An 18 kg wearable machine hangs from a single upright pole when nobody uses it. This part stands on the floor and keeps the pole upright.

- Datum: the pole's axis. The machine's centre of mass lies about 130 mm ahead of it. Pole and fittings weigh 3 kg.
- The pole stands in a collar 54 mm across, with four M6 threads, 14 mm deep, in its underside. They lie on a 21 mm radius, at 45 deg to the fore-and-aft line.
- Eight stick-on rubber feet, 20 mm across and 2 mm thick, go underneath.
- The whole must stay up when pushed with 40 N at 1.5 m height, in any direction.
- It must fit within a 450 mm circle on a clinic floor that is mopped, and have no sharp upper edge.
- 100 a year.

With a small footprint, only weight resists a push, so the base is ballast. A disc of S235 plate, 400 mm across and 20 mm thick, weighs 0.126 m² × 0.02 m × 7,850 = 19.7 kg. Aluminium would give a third of that.

The collar's holes sit 107 mm behind the disc's centre. That brings the machine's mass within about 25 mm of the middle. With the feet on a 188 mm radius, the nearest tipping edge is 174 mm out. About 41 kg in all then tips at 41 × 9.81 × 0.174 / 1.5 = 47 N, which is enough but not generous.

The plate is laser-cut. Its four holes are drilled and countersunk from below, so that M6 x 30 screws lie flush and reach 10 mm into the collar. The upper rim gets a 1 mm bevel, and nickel plating protects it from mopping.

CAD program (build123d, mm):

```python
"""Stand base. Origin in the middle of its underside, y to the rear, z up; the pole's axis is at y = 107.

BASE_Y and POLE_Y are counted from the machine's hip axis.
"""

import math
from build123d import *

CLEAR = {2: 2.4, 2.5: 2.9, 3: 3.4, 4: 4.5, 5: 5.5, 6: 6.6, 8: 9}
SUNK_HEAD = 2.24  # ISO 10642 head, in thread diameters
EDGE = 1
BASE_D = 400
BASE_T = 20
BASE_Y = 85
POLE_Y = 192
COLLAR_SCREW_R = 21
HIGH = (Align.CENTER, Align.CENTER, Align.MAX)


def sin(degrees):
    return math.sin(math.radians(degrees))


def cos(degrees):
    return math.cos(math.radians(degrees))


def around(radius, count, start=0):
    return [(radius * cos(start + k * 360 / count), radius * sin(start + k * 360 / count)) for k in range(count)]


def disc(diameter, x=0, y=0):
    return Face(Wire.make_circle(diameter / 2, Plane((x, y, 0))))


def slab(face, z0, z1, mode=Mode.ADD, plane=Plane.XY):
    extrude(plane.offset(z0).location * face, amount=z1 - z0, dir=plane.z_dir, mode=mode)


def mouths(points, level, way, plane=Plane.XY):
    """Places at points of a plane's level, whose z looks out of the work: along the plane's z (way 1) or against it."""
    return [plane.location * Location((x, y, level), (0 if way > 0 else 180, 0, 0)) for x, y in points]


def drill(places, diameter, depth):
    with Locations(*places):
        Cylinder(diameter / 2, depth, align=HIGH, mode=Mode.SUBTRACT)


def countersink(places, size, depth):
    drill(places, CLEAR[size], depth)
    with Locations(*places):
        Cone(CLEAR[size] / 2, SUNK_HEAD * size / 2, (SUNK_HEAD * size - CLEAR[size]) / 2, align=HIGH, mode=Mode.SUBTRACT)


COLLAR_SCREWS = around(COLLAR_SCREW_R, 4, 45)
COLLAR_HOLES = [(x, POLE_Y - BASE_Y + y) for x, y in COLLAR_SCREWS]

with BuildPart() as base:
    slab(disc(BASE_D), 0, BASE_T)
    chamfer(base.edges().group_by(Axis.Z)[-1], EDGE)
    countersink(mouths(COLLAR_HOLES, 0, -1), 6, BASE_T)

result = base.part
```
